Two identical pistons, one turned 180 degrees about the pinion's axis, drive an air actuator's pinion. Give us one design; 6,000 are needed a year. Datum: where pinion and cylinder axes cross, valve shut, x outward.

- Cylinder: 60 mm bore, hard anodised; the piston's metal must not touch it.
- Pinion: 14 teeth, module 2, 25 degrees, 31.6 mm across, with two grooves 4.2 mm wide and 16 mm in diameter, 7.5 mm either side of the cylinder axis.
- Stop cam: sweeps 20.6 mm radius from 16 mm above the cylinder axis.
- End cap: starts at x 50.5; hollow 19.5 mm deep, at least 50.6 mm across.
- Guides: split ring 3 mm wide, 1.5 mm thick, 59.8 mm outside; pad 12 mm long behind the rack, seated at 27.5 mm radius.
- Seal: 2.5 mm O-ring.

Travel is 22 mm outward, plus 1 mm for adjustment at each end. Air at up to 8 bar pushes either way with 2.26 kN.

At 6,000 a year the teeth can be cast in, so the piston is die cast in aluminium A380, with a slide for the teeth. Only the head, the ring behind it and the guide and seal grooves are turned.

The head is 59.4 mm across, 0.3 mm clear of the bore all round. A 55.7 mm groove squeezes the O-ring 14%. Behind the head a ribbed ring, 50 mm across, stiffens the crown and gives the lathe a grip; it enters the cap when open.

The rack reaches 24.2 mm past the pinion's axis, further than the other head's face at 17.2 mm. So each head has a pocket to 26.6 mm, which leaves 2.4 mm when shut and about 0.4 mm with both pistons 1 mm further in. The step in the spines, 15 mm past the axis, is tighter: it clears the other head's face by 2.2 mm when shut and by only about 0.2 mm with both further in.

Two webs cross the tooth gaps and run in the pinion's grooves; they take bending off the tooth roots. Two spines stiffen the rack's back and carry the pad.

The part in FreeCAD (millimetres):

```python
"""Piston."""

import math
import FreeCAD as App
import Part
from FreeCAD import Vector

LENGTH = 101
BORE = 60
MODULE, TEETH, PRESSURE_ANGLE, BACKLASH = 2, 14, 25, 0.08
PITCH_R, PITCH = MODULE * TEETH / 2, math.pi * MODULE
WEB_PITCH = 15
RING_T = 1.5
RING_W = 3
RING_PLAY = 0.2
RING_GROOVE_W = RING_W + 0.2
HEAD_X, HEAD_T, HEAD_D, CROWN_T = 17.2, 10, 59.4, 4.5
PISTON_GROOVE_D = 55.7
PISTON_GROOVE = (22.8, 26.1)
PISTON_RING_X = 18.4
BOSS_RING_D, BOSS_RING_L, BOSS_RING_T, RIB_T = 50, 9, 3, 2.5  # the ribbed ring behind the head enters the cap
RACK_END, RACK_W, RACK_BACK, RACK_GAPS, GAP_DEPTH, GAP_R = -24.2, 30, (21, 24), range(-4, 2), 2.25, 0.85
ARM_DRAFT, ARM_ROOT_R, SPINE_T, SPINE_R = 0.7, 1.8, 4.5, 29.3
WEB_Y, WEB_T, WEB_R, RACK_WIDEST = 8.4, 3.2, 10, 17  # two webs across the teeth take the bending off their roots
SPINES_W = WEB_PITCH + SPINE_T
NOSE_X, NOSE_R, NOSE_CHAMFER = -15, 24.5, 2.3  # the rack's end enters a pocket of the other piston
CORE_X, CORE_Y, CORE_W = 11.5, 17, 4.4  # a core lightens the arm's root
POCKET_X, POCKET_PLAY, POCKET_T = 26.6, 0.7, 3.5
SHOE_X = -7
SHOE_L = 12
SHOE_SEAT_R = 27.5
PISTON_GROOVES = [(2 * SHOE_SEAT_R, SHOE_X - SHOE_L / 2 - 0.1, SHOE_X + SHOE_L / 2 + 0.1), (PISTON_GROOVE_D, *PISTON_GROOVE),
                  (BORE - RING_PLAY - 2 * RING_T, PISTON_RING_X, PISTON_RING_X + RING_GROOVE_W)]  # diameter, from, to
X_AXIS = Vector(0, 0, 0), Vector(1, 0, 0)


def tan(degrees):
    return math.tan(math.radians(degrees))


def chord(radius, height):
    """Half the width of a circle at a height over its centre."""
    return math.sqrt(radius**2 - height**2)


def lines(*points):
    """Straight lines through points of x, y."""
    return Part.makePolygon([Vector(x, y, 0) for x, y in points])


def arc(*points):
    """An arc through three points of x, y."""
    return Part.Arc(*[Vector(x, y, 0) for x, y in points]).toShape()


def rounded(corners):
    """A face with an outline through corners of x, y, radius."""
    points = [Vector(x, y, 0) for x, y, _ in corners]
    bends = []
    for i, (_, _, radius) in enumerate(corners):
        corner = points[i]
        before = (points[i - 1] - corner).normalize()
        after = (points[(i + 1) % len(points)] - corner).normalize()
        half = before.getAngle(after) / 2
        reach = radius / math.tan(half)
        middle = (before + after).normalize() * (radius / math.sin(half) - radius)
        bends.append((corner + before * reach, corner + middle, corner + after * reach))
    edges = []
    for i, (start, middle, end) in enumerate(bends):
        edges.append(Part.LineSegment(bends[i - 1][2], start).toShape())
        if corners[i][2]:
            edges.append(Part.Arc(start, middle, end).toShape())
    return Part.Face(Part.Wire(edges))


def extruded(face, depth):
    """A face drawn out by the depth to both sides."""
    return face.translated(Vector(0, 0, -depth)).extrude(Vector(0, 0, 2 * depth))


def turned(*points):
    """A polygon of x, radius turned round the x axis."""
    return Part.Face(lines(*points, points[0])).revolve(*X_AXIS, 360)


def drafted(x, outline, radius, length, draft):
    """An outline in y, z with rounded corners, drawn out from x towards -x and narrowing by the draft."""
    start = outline
    if radius:
        prism = Part.Face(outline).extrude(Vector(0, 0, 10))
        corners = [e for e in prism.Edges if abs(e.tangentAt(e.FirstParameter).z) > 0.9]
        prism = prism.makeFillet(radius, corners)
        start = min(prism.Faces, key=lambda f: f.CenterOfMass.z).OuterWire
    end = start.makeOffset2D(-length * tan(draft), 2).Wires[0].translated(Vector(0, 0, -length))
    solid = Part.makeLoft([start, end], True, True)
    solid.Placement = App.Placement(Vector(x, 0, 0), App.Rotation(Vector(1, 1, 1), 120))
    return solid


def rack_pocket():
    """The room in the head for the end of the other piston's rack."""
    outer, inner = NOSE_R + POCKET_PLAY, WEB_Y - POCKET_PLAY
    pocket = extruded(rounded([(HEAD_X, inner - 0.5, 0), (POCKET_X, inner, 1), (POCKET_X, BORE, 0), (HEAD_X, BORE, 0)]), BORE)
    room = turned((HEAD_X, 0), (POCKET_X + 1, 0), (POCKET_X + 1, outer - NOSE_CHAMFER - 1), (POCKET_X - NOSE_CHAMFER, outer), (HEAD_X, outer + 0.4))
    return pocket.common(room)


def piston_recess(stock):
    """What is cored out behind the head: round the ring, which is turned parallel for the chuck, and in it between the ribs."""
    crown, face, end = HEAD_X + CROWN_T, HEAD_X + HEAD_T, HEAD_X + HEAD_T + BOSS_RING_L
    outer, inner = BOSS_RING_D / 2, BOSS_RING_D / 2 - BOSS_RING_T
    low, high = (WEB_PITCH - RIB_T) / 2, (WEB_PITCH + RIB_T) / 2
    x = chord(inner, low)
    middle = Part.Wire([
        arc((x, -low), (inner, 0), (x, low)),
        lines((x, low), (-x, low)),
        arc((-x, low), (-inner, 0), (-x, -low)),
        lines((-x, -low), (x, -low)),
    ])
    x = chord(inner, high)
    side = Part.Wire([arc((x, high), (0, inner), (-x, high)), lines((-x, high), (x, high))])
    cells = []
    for cell in (middle, side):
        solid = drafted(end, cell, 1.5, end - crown, 2.5)
        cells.append(solid.makeFillet(0.8, [e for e in solid.Edges if e.CenterOfMass.x < crown + 0.01]))
    middle, side = cells
    recess = middle.fuse(side).fuse(side.rotated(*X_AXIS, 180))

    # the wall round the pocket
    wall = WEB_Y - POCKET_PLAY - POCKET_T
    recess = recess.cut(
        extruded(rounded([(HEAD_X, wall - 0.7, 1), (POCKET_X + POCKET_T, wall, 2), (POCKET_X + POCKET_T, BORE, 1), (HEAD_X, BORE, 1)]), BORE)
    )

    y, z = CORE_W / 2, (WEB_PITCH - RIB_T - 1.5) / 2
    core = lines((-CORE_Y - y, -z), (-CORE_Y + y, -z), (-CORE_Y + y, z), (-CORE_Y - y, z), (-CORE_Y - y, -z))
    recess = recess.fuse(drafted(crown + 1, core, 1.5, crown + 1 - CORE_X, 3))
    around = rounded([(face, outer + 2 * stock, 0.8), (end, outer + stock, 0), (end, BORE, 0), (face, BORE, 0)]).revolve(*X_AXIS, 360)
    return recess.fuse(around)


def piston_casting(stock=0):
    """Head, ribbed ring and the arm with its teeth and two spines; the head's rim is still over size."""
    tips, flank, gap = PITCH_R - MODULE, tan(PRESSURE_ANGLE), PITCH / 4 + BACKLASH / 2
    head = Part.makeCylinder(HEAD_D / 2 + 2, HEAD_T + BOSS_RING_L, Vector(HEAD_X, 0, 0), X_AXIS[1])

    outside, centre, inside = SPINES_W / 2, WEB_PITCH / 2, SPINES_W / 2 - SPINE_T
    arm = Part.Wire([
        lines(
            (-chord(SPINE_R, outside), -outside),
            (-RACK_BACK[0], -outside),
            (-RACK_BACK[0], 0.3 - RACK_W / 2),
            (-RACK_WIDEST, -RACK_W / 2),
            (0.8 - tips, 0.3 - RACK_W / 2),
            (0.8 - tips, RACK_W / 2 - 0.3),
            (-RACK_WIDEST, RACK_W / 2),
            (-RACK_BACK[0], RACK_W / 2 - 0.3),
            (-RACK_BACK[0], outside),
            (-chord(SPINE_R, outside), outside),
        ),
        arc((-chord(SPINE_R, outside), outside), (-chord(SPINE_R, centre), centre), (-chord(SPINE_R, inside), inside)),
        lines(
            (-chord(SPINE_R, inside), inside),
            (-RACK_BACK[1], inside),
            (-RACK_BACK[1], -inside),
            (-chord(SPINE_R, inside), -inside),
        ),
        arc((-chord(SPINE_R, inside), -inside), (-chord(SPINE_R, centre), -centre), (-chord(SPINE_R, outside), -outside)),
    ])
    piston = head.fuse(drafted(HEAD_X, arm, 2, HEAD_X - RACK_END, ARM_DRAFT)).removeSplitter()
    underside = min(piston.Faces, key=lambda f: abs(f.CenterOfMass.x - HEAD_X))
    root = min(underside.Wires, key=lambda w: w.Length)
    piston = piston.makeFillet(ARM_ROOT_R, root.Edges)
    piston = piston.cut(piston_recess(stock)).cut(rack_pocket())

    floor, mouth = gap - GAP_DEPTH * flank, gap + MODULE * flank
    tooth_gap = extruded(rounded([(-floor, -GAP_DEPTH, GAP_R), (floor, -GAP_DEPTH, GAP_R), (mouth, MODULE, 0), (-mouth, MODULE, 0)]), RACK_W)
    gaps = Part.makeBox(RACK_GAPS.stop * PITCH - RACK_END, MODULE, 2 * RACK_W, Vector(RACK_END, -tips, -RACK_W))
    for k in RACK_GAPS:
        gaps = gaps.fuse(tooth_gap.translated(Vector(k * PITCH, -PITCH_R, 0)))
    piston = piston.cut(gaps)

    section = lines(
        (WEB_R - WEB_Y, -WEB_T / 2 + 0.3),
        (WEB_R - WEB_Y, WEB_T / 2 - 0.3),
        (-RACK_WIDEST, WEB_T / 2 + 0.3),
        (-RACK_WIDEST, -WEB_T / 2 - 0.3),
        (WEB_R - WEB_Y, -WEB_T / 2 + 0.3),
    )
    edge = extruded(rounded([(HEAD_X - 0.3, -WEB_Y, WEB_R), (HEAD_X, BORE, 0), (RACK_END, BORE, 0), (RACK_END, -WEB_Y - 0.4, 0)]), RACK_W)
    web = drafted(HEAD_X, section, 0, HEAD_X - RACK_END, ARM_DRAFT).cut(edge)
    for z in (-WEB_PITCH / 2, WEB_PITCH / 2):
        piston = piston.fuse(web.translated(Vector(0, 0, z)))

    nose = turned((RACK_END, NOSE_R - NOSE_CHAMFER), (RACK_END + NOSE_CHAMFER, NOSE_R), (NOSE_X, NOSE_R + 0.3), (NOSE_X, BORE), (RACK_END, BORE))
    return piston.cut(nose).removeSplitter()


piston = piston_casting().common(Part.makeCylinder(HEAD_D / 2, LENGTH, Vector(-LENGTH / 2, 0, 0), X_AXIS[1]))
for d, start, end in PISTON_GROOVES:
    groove = turned((start, d / 2), (end, d / 2), (end, d / 2 + 5), (start, d / 2 + 5))
    piston = piston.cut(groove)

result = piston.removeSplitter()
Part.show(result)
```
